Under the bed of a band saw, the base's 10 mm deck spans a coolant tank. One of these parts runs beneath each long side of the bed and keeps the deck from sagging.

- It fits between two upright plates whose faces are 565 mm apart, and touches the deck's underside.
- Measured from the left plate, the bed's feet press on the deck from 0 to 85 mm and from 433 to 565 mm, with up to 3.5 kN each.
- The right plate has an opening that begins 113 mm below the deck; the part must meet solid plate.
- The coolant's surface lies well below, but splashes and vapour reach the part.
- Two per saw, 800 a year.

A flat bar on edge does this with the least work: S235, 565 long, 80 deep and 8 thick, laser-cut with the other base plates and welded to the deck and to the plate at each end. There is nothing to fold or drill. It is painted with the rest of the base after welding, against the coolant's splashes and vapour.

The worst bending lies under the right foot. The end there carries about 3.4 kN, 66 mm from the foot's middle: 0.22 kN m. With a section modulus of 8 x 80² / 6 = 8533 mm³ that is 26 MPa. Stiffness matters more than strength: the bar alone is some 40 times as stiff as a 100 mm wide strip of the 10 mm deck.

At 80 mm deep, its end stays 33 mm above the opening in the right plate, so the whole edge can be welded.

CAD program (CadQuery, mm):

```python
"""Deck bearer. The left plate's face is at x = -295, the deck's underside at z = 513; y = 0 is the middle of the bar's thickness."""

import cadquery as cq

WALL = 5
DECK_Z = (513, 523)
TANK_WALL_X, BAFFLE_X, BEARER = -300, 270, (8, 80)

length = BAFFLE_X - (TANK_WALL_X + WALL)

result = cq.Workplane("XY", origin=(TANK_WALL_X + WALL, 0, DECK_Z[0] - BEARER[1])).box(
    length, BEARER[0], BEARER[1], centered=(False, True, False)
)
```
